Two ropes raise and lower the tool slide of a small mill by pulling on an arm at its back; this is that arm. All distances run rearward from the arm's front face. The slide has a pocket 4 mm deep for the root and an M4 screw coming from the front. Between 5 and 11 mm the arm passes through a 10 mm wide upright slot, in which it travels 61 mm. The lower rope has an M3 threaded end that must slide freely, at 24 mm, and pulls down with 70 N. The upper rope ends in an eye for an M3 screw and pulls up at 32 mm, with 140 N at worst. An M3 bolt at 15 mm trips the home switch and must be adjustable in height. The arm must not turn. Quantity: 2,000 a year.

The arm needs flats to stop it turning and to seat nuts, so hexagon bar is nearly finished stock. I take 7 mm across flats in 11SMnPb30, which drills and taps cleanly, saw it to 31.55 mm and zinc plate it. Across its corners it measures 8.1 mm and clears the 10 mm slot by almost 1 mm a side.

The root sits in the pocket as a key, and an M4 thread 8 mm deep pulls it in. The rear end has an M3 thread for the eye. A tapped M3 hole crosses at 15 mm for the switch bolt, and a plain 3.4 mm hole at 24 mm lets the lower rope's end slide.

The bolt hole is the weakest section. The moment there is 140 × 17 − 70 × 9 = 1,750 N mm, which gives about 104 MPa, well within this steel.

The ropes pull 8 mm apart. Even at rest that couple tips the slide to one side of its guide play and holds it there.

The model, in OpenSCAD:

```openscad
/* Rope arm. Hexagon bar, keyed in the slide's pocket. The Z rope pulls up on its end and down further in, which holds the slide to one side of its play.
The arm's front face lies at y = 227, rearward is +y, and the bar's axis is at x = 0, z = 0. */

$fn = 96;
EPS = 0.01;

CLEAR_3 = 3.4;  // clearance hole of an M3 screw
PITCH_3 = 0.5;  // ISO coarse threads
PITCH_4 = 0.7;
UPRIGHT_Y = 232;
UPRIGHT_T = 6;
UPRIGHT_BACK = UPRIGHT_Y + UPRIGHT_T;
ARM_AF = 7;
ARM_ROOT = 227;
STRIKER_Y = 242;
ROPE_R = 7.95;
DRIVE_REACH = 29;
IDLER_REACH = 21;

ARM_END = UPRIGHT_BACK + DRIVE_REACH - ROPE_R - 0.5;
ARM_HOLE_Y = UPRIGHT_BACK + IDLER_REACH - ROPE_R;

module hexagon(across) {
    circle(r = across / 2 / cos(30), $fn = 6);
}

// Tapped hole up along z, with the tap drill's run and point below the thread.
module blind_thread(d, pitch, deep) {
    core = (d - pitch) / 2;
    drilled = deep + 3 * pitch;
    rotate_extrude()
        polygon([
            [0, -EPS], [d / 2, -EPS], [d / 2, deep], [core, deep],
            [core, drilled], [0, drilled + 0.6 * core]
        ]);
}

// Hole through the bar along z, with a flat of its polygon, not a corner, toward the bar's ends.
module cross_hole(y, d) {
    translate([0, y, 0])
        rotate([0, 0, 180 / $fn])
            cylinder(d = d, h = ARM_AF + 2 * EPS, center = true);
}

difference() {
    translate([0, ARM_END, 0])
        rotate([90, 0, 0])
            linear_extrude(ARM_END - ARM_ROOT)
                hexagon(ARM_AF);

    translate([0, ARM_ROOT, 0])
        rotate([-90, 0, 0])
            blind_thread(4, PITCH_4, 8);

    // The full thread ends where the clearance hole begins.
    translate([0, ARM_END, 0])
        rotate([90, 0, 0])
            blind_thread(3, PITCH_3, 5.8);

    cross_hole(STRIKER_Y, 3);
    cross_hole(ARM_HOLE_Y, CLEAR_3);
}
```
